- Lets only class R fuses into a fuse holder, and must stop a plain fuse before it touches the clip.
- Datum: the clip's M5 screw, on the upper face of the clip's base. The part is clamped there, under the screw's washer.
- Fuse axis: 21 mm above that face. The fuse is pushed in from above.
- Class R ferrule: 27 mm across, with a groove 2.4 mm wide and 22.2 mm across its floor. The groove's middle lies 9.5 mm from the screw, toward the fuse's end. A plain ferrule is 27 mm throughout.
- Clip: 16 mm long, centred on the screw. Its lips narrow to 25.3 mm apart at 5.4 mm above the fuse's axis, then flare out at 30° from upright and end 11 mm above the axis.
- Barriers beside the holder are 37.6 mm apart.
- Indoors. 6,000 a year.

Only the groove tells the two fuses apart, so the part is a fork that fits the groove and nothing wider. The fork is routed from 1.5 mm glass-epoxy sheet and riveted to a steel foot, which is laser cut from 1.5 mm DC01, bent up once and zinc plated. The part carries no current.

The sheet leaves 0.45 mm on each side in the 2.4 mm groove. The opening is 22.8 mm wide, with 0.3 mm of play on each side of the 22.2 mm floor, and each horn overlaps a 27 mm ferrule by 2.1 mm.

The horns end 9 mm above the fuse's axis. A plain ferrule rests on their tips with its axis another √(13.5² - 11.4²) = 7 mm higher. It hangs 16 mm too high and, lying level, clears the clip's lips by 2.5 mm. With its other end down in the holder's other clip, 126 mm from the horns, it slopes by 16.2 / 126 = 0.13. Its ferrule reaches 10 mm past the horns and is 1.3 mm lower there, which brings it 1.3 × sin 30° = 0.7 mm nearer to the flared lips and leaves 1.8 mm.

With steel horns it could still become live. They would be clamped to the clip, so a plain fuse with one end on the horns and the other in the holder's other clip would close the circuit. The fork is therefore glass-epoxy. Only the foot is steel, since plastic under the washer would creep and slacken the screw. The foot ends 11 mm above the clip's base. A plain ferrule's underside hangs 21 + 16.2 - 13.5 = 23.7 mm above the base, over 12 mm clear of that steel, so the nearest live metal is the clip's lips, 1.8 mm away.

The fork is 33 mm wide, within the barriers, and stands 0.75 mm clear of the clip. That is too little for steel between them, so the foot's upright lies against the fork's other face, cut out 1 mm clear of the 27 mm ferrule. Two 3 mm rivets join them, 13 mm to each side of the middle and 7.5 mm above the clip's base. Their heads, up to 6 mm across, clear the ferrule by √(13.5² + 13²) - 13.5 - 3 = 2.2 mm. They lie on the epoxy, and the tails are set against the steel, which doesn't crack. Under the washer the foot is 12 mm wide, with a 5.5 mm hole. The model joins fork and foot into one solid, so each piece needs its own drawing, and the mass can't be taken from the whole volume at one density.

CAD program (build123d, mm):

```python
"""Rejector: a glass-epoxy fork and its steel foot, two pieces drawn as one solid, without their two rivets.

The origin is on the screw's axis at the underside of the clip's 1 mm base, so the brief's datum is at y = 1.
y points up, and -x toward the fuse's grooved end."""

from build123d import *

SHEET = 1.5
CLEAR5 = 5.5
PLAY = 0.3
FUSE_L = 139.7
FERRULE = 16
GROOVE = (4, 6.4)
GROOVE_D = 22.2
FUSE_D = 27
RIVET_HOLE = 3.2
RIVETS = [(8.5, -13), (8.5, 13)]  # (y, z), beside the ferrule and outside the clip
FUSE_X = -46  # its grooved end
CLIP_X, CLIP_T, CLIP_H = (FUSE_X + GROOVE[1] + PLAY + FERRULE / 2, FUSE_X + FUSE_L - FERRULE / 2), 1, 22
Z = Vector(0, 0, 1)
CUT = Mode.SUBTRACT


def outline(*corners, mode=Mode.ADD):
    """A polygon of corners (u, v) or (u, v, radius)."""
    face = Face(Wire.make_polygon([c[:2] for c in corners]))
    for u, v, r in (c for c in corners if len(c) > 2 and c[2]):
        face = face.fillet_2d(r, [face.vertices().sort_by_distance((u, v, 0))[0]])
    add(face, mode=mode)


def rect(u0, u1, v0, v1, r=0, mode=Mode.ADD):
    outline((u0, v0, r), (u1, v0, r), (u1, v1, r), (u0, v1, r), mode=mode)


def discs(d, *centres, mode=Mode.ADD):
    with Locations(*centres):
        Circle(d / 2, mode=mode)


def slot(w, a, b, mode=Mode.ADD):
    SlotCenterPoint((Vector(a) + Vector(b)) / 2, b, w, mode=mode)


def strip(t, r, *path):
    """The section of sheet t thick along a middle line, bent to r inside, or to a corner's own third number."""
    ways = [(Vector(b[:2]) - Vector(a[:2])).normalized() for a, b in zip(path, path[1:])]
    faces = {1: [], -1: []}
    for corner, a, b in zip(path, ways[:1] + ways, ways + ways[-1:]):
        for side, row in faces.items():
            p = Vector(corner[:2]) + Z.cross(a + b) * (side * t / 2 / (1 + a.dot(b)))
            row.append((p.X, p.Y, 0 if a == b else (*corner, r)[2] + t * (a.cross(b).Z * side < 0)))
    outline(*faces[1], *faces[-1][::-1])


x, y = FUSE_X + sum(GROOVE) / 2 - CLIP_X[0], CLIP_T + SHEET / 2
with BuildPart() as foot:  # steel, live with the clip, so it ends far below a plain fuse
    with BuildSketch(Plane.XY):
        strip(SHEET, SHEET, (FERRULE / 2, y), (x - SHEET, y), (x - SHEET, 7))
    extrude(amount=6, both=True)
    with BuildSketch(Plane.YZ.offset(x - SHEET)):
        rect(5, CLIP_T + 11, -16.5, 16.5, 2)
        discs(FUSE_D + 2, (CLIP_H, 0), mode=CUT)  # room for the ferrule
        discs(RIVET_HOLE, *RIVETS, mode=CUT)
    extrude(amount=SHEET / 2, both=True)
    with BuildSketch(Plane.XZ):
        Circle(CLEAR5 / 2)
    extrude(amount=5, both=True, mode=CUT)

with BuildPart() as fork:  # glass-epoxy; UL 4248-12: only the groove of a class R ferrule passes between its horns
    with BuildSketch(Plane.YZ.offset(x)):
        rect(5, CLIP_H + 9, -16.5, 16.5, 2)
        slot(GROOVE_D + 2 * PLAY, (CLIP_H, 0), (2 * CLIP_H, 0), CUT)
        discs(RIVET_HOLE, *RIVETS, mode=CUT)
    extrude(amount=SHEET / 2, both=True)

result = foot.part + fork.part  # they meet at x - SHEET / 2
```
